The suction gripper hangs from one beam, which also leads the vacuum from its source to the cups. Datum: middle of the beam's top; y along it, x across.

On top, the robot's adapter has M8 screws at (±40, ±110) and Ø8 dowels at (35, 85) and (−35, −85). The ejector sits at (0, 200) with a Ø22 suction port and M6 screws at (±43, 152) and (±43, 248). A G1/4 blow-off fitting goes at (0, −235).

Three suction chambers lie across the underside at y 0 and ±188. Each takes vacuum at x 0 through Ø12 sleeves, at its middle and 68 mm either side. Round each sleeve an O-ring, 18 mm outside, lies in the chamber and seals against the beam's underside. Angles hold each chamber to the beam's sides at x ±60, with M6 screws 23 mm above the underside and 35 mm either side of the chamber's middle.

Both ends will be closed with M5 screws. Load is 600 N, vacuum 0.6 bar. Keep it under 562 mm long; 200 a year.

The same section is wanted along the whole length, so I extrude it in 6063-T6, 120 × 46 mm, and saw it to 532 mm. The outermost Ø12 port then ends 4 mm from the sawn face, and the O-ring round it 1 mm.

The section has three cells. The middle one, 32 × 36 mm, is the vacuum duct; its area is three times that of the Ø22 port. The outer cells carry no vacuum, so screws may break into them without a leak. Their roofs are 14 mm thick for the M8 and M6 threads and the dowels. The side walls are 10 mm and take the angles' screws and the M5 threads in the ends. The floor is 4 mm.

Strength is no issue. An outer chamber's 200 N acts 78 mm beyond the adapter's screws: 15.6 N m, or about 2 MPa in the side walls alone.

The model, in CadQuery:

```python
"""Gripper beam. The origin is the middle of the beam, 23 mm below the brief's datum; x is the brief's x, y is up, and z runs along the beam against the brief's y."""

from math import radians, tan
import cadquery as cq

PITCH = {3: 0.5, 4: 0.7, 5: 0.8, 6: 1, 8: 1.25, 10: 1.5, 12: 1.75, 16: 2, 20: 2.5}
G14 = 13.16
G14_PITCH = 1.337
ADAPTER_SCREW_AT = (40, 110)
BEAM_DOWEL_AT = (35, 85)
BEAM_W = 120
BEAM_H = 46
BEAM_L = 532
BEAM_WALL = 4
CHAMBER_PITCH = 188
CUP_ROWS = 3
CUP_ROW_PITCH = 68
WEB_AT = 35
BEAM_SCREWS = [(x, y) for x in (-54.5, 54.5) for y in (-16, 16)]
PORT_D = 12
EJECTOR_AT, BLOW_OFF_AT = 200, -235
EJECTOR_SCREW_AT = (43, 48)
SUCTION_D = 22


def four(x, y):
    return [(x, y), (-x, y), (-x, -y), (x, -y)]


def row(count, pitch):
    return [(k - (count - 1) / 2) * pitch for k in range(count)]


def facing(way, x=0, y=0, z=0):
    """A plane through a point whose normal points out of the metal."""
    normal, across = {"+z": ((0, 0, 1), (1, 0, 0)), "-z": ((0, 0, -1), (1, 0, 0)), "+y": ((0, 1, 0), (-1, 0, 0)), "-y": ((0, -1, 0), (1, 0, 0)),
                      "+x": ((1, 0, 0), (0, 1, 0)), "-x": ((-1, 0, 0), (0, -1, 0))}[way]
    return cq.Plane(origin=(x, y, z), xDir=across, normal=normal)


def holes(plane, at, d, depth=0, thread=0, pitch=0):
    """Drilled holes, `depth` at full diameter. With `thread` they are tapped so deep."""
    pitch = pitch or (PITCH[d] if thread else 0)
    core = round(d - pitch + 0.001, 1) if thread else d
    depth = depth or thread + 3 * pitch
    point = core / 2 / tan(radians(70))
    profile = [(0, -depth - point), (core / 2, -depth)]
    if thread:
        profile += [(core / 2, -thread), (d / 2, -thread)]
    profile += [(d / 2, 0), (0, 0)]
    tool = cq.Workplane("XZ").polyline(profile).close().revolve(360, (0, 0, 0), (0, 1, 0)).val()
    return cq.Workplane(plane).pushPoints(at).eachpoint(lambda loc: tool.moved(loc), True)


BEAM_DOWELS = four(*BEAM_DOWEL_AT)[::2]
BEAM_CELLS = [(x0, x1, BEAM_WALL - BEAM_H / 2, BEAM_H / 2 - roof) for x0, x1, roof in ((-50, -20, 14), (-16, 16, 6), (20, 50, 14))]
CUP_LINES, CHAMBERS_AT = row(CUP_ROWS, CUP_ROW_PITCH), row(3, CHAMBER_PITCH)
BEAM_TOP = facing("+y", y=BEAM_H / 2)
BEAM_PORTS = [(0, z + u) for z in CHAMBERS_AT for u in CUP_LINES]
EJECTOR_TAPS = [(x, y - EJECTOR_AT) for x, y in four(*EJECTOR_SCREW_AT)]
ANGLE_SCREWS = [(0, z + u) for z in CHAMBERS_AT for u in (-WEB_AT, WEB_AT)]

piece = cq.Workplane("XY").box(BEAM_W, BEAM_H, BEAM_L)
for x0, x1, y0, y1 in BEAM_CELLS:
    cell = (
        cq.Workplane("XY")
        .center((x0 + x1) / 2, (y0 + y1) / 2)
        .rect(x1 - x0, y1 - y0)
        .extrude(BEAM_L / 2, both=True)
        .edges("|Z")
        .fillet(2)
    )
    piece = piece.cut(cell)

# adapter screws and dowels
piece = piece.cut(holes(BEAM_TOP, four(*ADAPTER_SCREW_AT), 8, thread=17))
piece = piece.cut(holes(BEAM_TOP, BEAM_DOWELS, 8, 17))

# suction port, ejector screws and blow-off port
piece = piece.cut(holes(BEAM_TOP, [(0, -EJECTOR_AT)], SUCTION_D, 8))
piece = piece.cut(holes(BEAM_TOP, EJECTOR_TAPS, 6, thread=17))
piece = piece.cut(holes(BEAM_TOP, [(0, -BLOW_OFF_AT)], G14, thread=10, pitch=G14_PITCH))

# vacuum ports
piece = piece.cut(holes(facing("-y", y=-BEAM_H / 2), BEAM_PORTS, PORT_D, 7))

# angle screws
for way, side in (("+x", 1), ("-x", -1)):
    piece = piece.cut(holes(facing(way, side * BEAM_W / 2), ANGLE_SCREWS, 6, thread=14))

# end plate screws
for way, side in (("+z", 1), ("-z", -1)):
    piece = piece.cut(holes(facing(way, z=side * BEAM_L / 2), BEAM_SCREWS, 5, thread=12))

result = piece
```
